- Closes the front of a furnace's inner casing round the lining's mouth, and keeps the two casing walls upright and apart.
- Datum: x from the centre, y from the front, z from the bench.
- Walls: outer faces x ±146; each has a flat lap facing forward at y 76, from x ±129 outward, z 200 to 385.
- Lining: a fibre collar 250 x 160 mm, corner radius 10, centred at z 285, passes through to y 68. The door's fibre seals on it there.
- Top cover: its front hooks in from below, with a lip up to z 387 that ends at y 69. The cover's front wall ends at y 63.
- Cross rail below: upper face z 182.
- Load: the cover's front edge when it is pulled up. The walls carry the door.
- Heat: the lining behind encloses 1,200 °C.
- Output: 1,500 a year.

I make this as one sheet of 1 mm stainless 304, laser cut and bent once, and spot-weld it to the walls. The welds make a stiff portal of the three pieces before the lining goes in.

The sheet is 290 mm wide, so it overlaps each wall's lap by 16 mm, which leaves room for the weld spots. Its opening is 251 x 161 mm with 10 mm corners. That leaves 0.5 mm round the collar: the brittle fibre goes in without being scraped, and little air gets past.

The front face lies at y 75, so the collar stands 7 mm proud. The door therefore closes on fibre and never on metal.

At the top an 11 mm flange turns forward at z 387. The cover's lip hooks 4 mm under it, so the cover is held down in front without a visible screw. The lower edge ends 1 mm above the cross rail, which can come off by itself.

The model, in OpenSCAD:

```openscad
// Front frame.

$fn = 96;

SHEET = 1;
RAIL_TOP = 182;
COVER_Y = 62;
HOOK_Z = 387;
AXIS_Z = 285;
WALL_X = 146;
COLLAR = [250, 160];
COLLAR_R = 10;
FRAME_Y = 76;

top = HOOK_Z + SHEET;
eps = 0.01;

// Points of a quarter arc between two angles.
function arc(centre, r, from, to, steps = $fn / 4) =
    [for (i = [0:steps])
        let (a = from + (to - from) * i / steps)
        centre + r * [cos(a), sin(a)]];

// Upright sheet with its top edge bent forward to an inner radius r.
module folded_section(t = SHEET, r = SHEET) {
    bend = [FRAME_Y - t - r, top - t - r];
    polygon(concat(
        [[FRAME_Y, RAIL_TOP + 1]],
        arc(bend, r + t, 0, 90),
        [[COVER_Y + 3, top], [COVER_Y + 3, top - t]],
        arc(bend, r, 90, 0),
        [[FRAME_Y - t, RAIL_TOP + 1]]
    ));
}

module rounded_rectangle(size, r) {
    offset(r = r)
        square([size[0] - 2 * r, size[1] - 2 * r], center = true);
}

difference() {
    rotate([90, 0, 90])
        linear_extrude(height = 2 * (WALL_X - 1), center = true)
            folded_section();

    // Collar opening
    translate([0, FRAME_Y + eps, AXIS_Z])
        rotate([90, 0, 0])
            linear_extrude(height = SHEET + 2 * eps)
                rounded_rectangle([COLLAR[0] + 1, COLLAR[1] + 1], COLLAR_R);
}
```
